A gripper's air cylinder has a 14 mm bore and a stroke of only 4.2 mm, and needs 1,500 pistons a year. The piston hangs on a 5 mm rod that ends in a shoulder and an M3 stud 7 mm long, and at 6 bar it pushes up with 92 N and pulls down with 81 N. Measured down from the acetal gland above it, which stops the upward stroke and has a 5.03 mm bore, an air port opens into the wall between 0.5 and 5.5 mm, and the bore has its full finish only from 6.7 mm on. The seal is an O-ring of 10.5 x 2 mm. The gland guides the rod, which measures 4.96 mm, over a length of 3 mm. The bore is greased.

At the top of the stroke two things must hold: the port stays open to the chamber, and the ring stays in the finished bore. So the piston has a boss, 8 mm across and 5 mm long, that meets the gland first. The crown then stops 5 mm below the gland, which leaves most of the port free. The ring's groove is at least 8 mm below the gland, clear of the 6.7 mm limit.

The boss presses on a ring of π/4 x (8² - 5.03²) = 30 mm², so the acetal sees 92 / 30 = 3 MPa. The boss also gives length for the M3 thread, 8 mm deep for the 7 mm stud.

The piston is 13.8 mm across, so it floats 0.1 mm a side. The gland alone cannot keep it off the wall: at the bottom of the stroke the piston's foot is 18.7 mm below the middle of the guided length, and the rod's 0.07 mm of play lets it swing 18.7 x 0.07 / 3 = 0.44 mm. The ring centres the piston, and under a side load its rim bears on the greased bore; the wear there is still to be tested. On the 10.6 mm groove floor the ring is squeezed by 0.3 mm, or 15%. The piston is turned from 6061-T6, with thread, shoulder and groove in one chucking so that they run true.

The part in CadQuery (millimetres):

```python
"""Grip piston, boss up: z = 0 is its lower face, and the boss meets the gland at z = 13."""

from math import radians, tan
import cadquery as cq

PITCH = {3: 0.5, 4: 0.7, 5: 0.8}  # ISO metric coarse
EDGE = 0.3
MOUTH = 0.2  # countersink of tapped and reamed holes
DRILL_POINT = 118
GROOVE = {1.5: (1.2, 2), 2: (1.7, 2.5)}  # depth and width of an O-ring's groove, by its cord
PISTON_PLAY, PISTON_CORD = 0.2, 2
GRIP_BORE = 14
GRIP_THREAD = 3
GRIP_PISTON_L, GRIP_BOSS_D, GRIP_BOSS_L, GRIP_RING_Z, GRIP_PISTON_TAP = 13, 8, 5, 2.5, 8


def tap_drill(d):
    return round(d - PITCH[d], 2)


def tap_drill_depth(d, depth):
    return depth + 2 * PITCH[d]


def tapped(d, depth):
    """The cutter of a tapped blind hole with the drill's point, its mouth at z = 0."""
    drill, drill_depth = tap_drill(d), tap_drill_depth(d, depth)
    point = drill / 2 / tan(radians(DRILL_POINT / 2))
    return turned((0, 0), (d + 2 * MOUTH, 0), (d, -MOUTH), (d, -depth), (drill, -depth),
                  (drill, -drill_depth), (0, -drill_depth - point))


def turned(*points):
    """Revolves a half section of (diameter, z) points about z."""
    return (
        cq.Workplane("XZ")
        .polyline([(d / 2, z) for d, z in points])
        .close()
        .revolve(360, (0, 0, 0), (0, 1, 0))
    )


def groove(outer, inner, z, width):
    return [(outer, z), (inner, z), (inner, z + width), (outer, z + width)]


def groove_d(bore, cord):
    return bore - 2 * GROOVE[cord][0]


def ring_groove(outer, bore, cord, z):
    return groove(outer, groove_d(bore, cord), z, GROOVE[cord][1])


d, crown = GRIP_BORE - PISTON_PLAY, GRIP_PISTON_L - GRIP_BOSS_L
piston = turned((0, 0), (d - 2 * EDGE, 0), (d, EDGE), *ring_groove(d, GRIP_BORE, PISTON_CORD, GRIP_RING_Z), (d, crown - EDGE),
                (d - 2 * EDGE, crown), (GRIP_BOSS_D, crown), (GRIP_BOSS_D, GRIP_PISTON_L), (0, GRIP_PISTON_L))
piston = piston.cut(tapped(GRIP_THREAD, GRIP_PISTON_TAP).translate((0, 0, GRIP_PISTON_L)))

result = piston
```
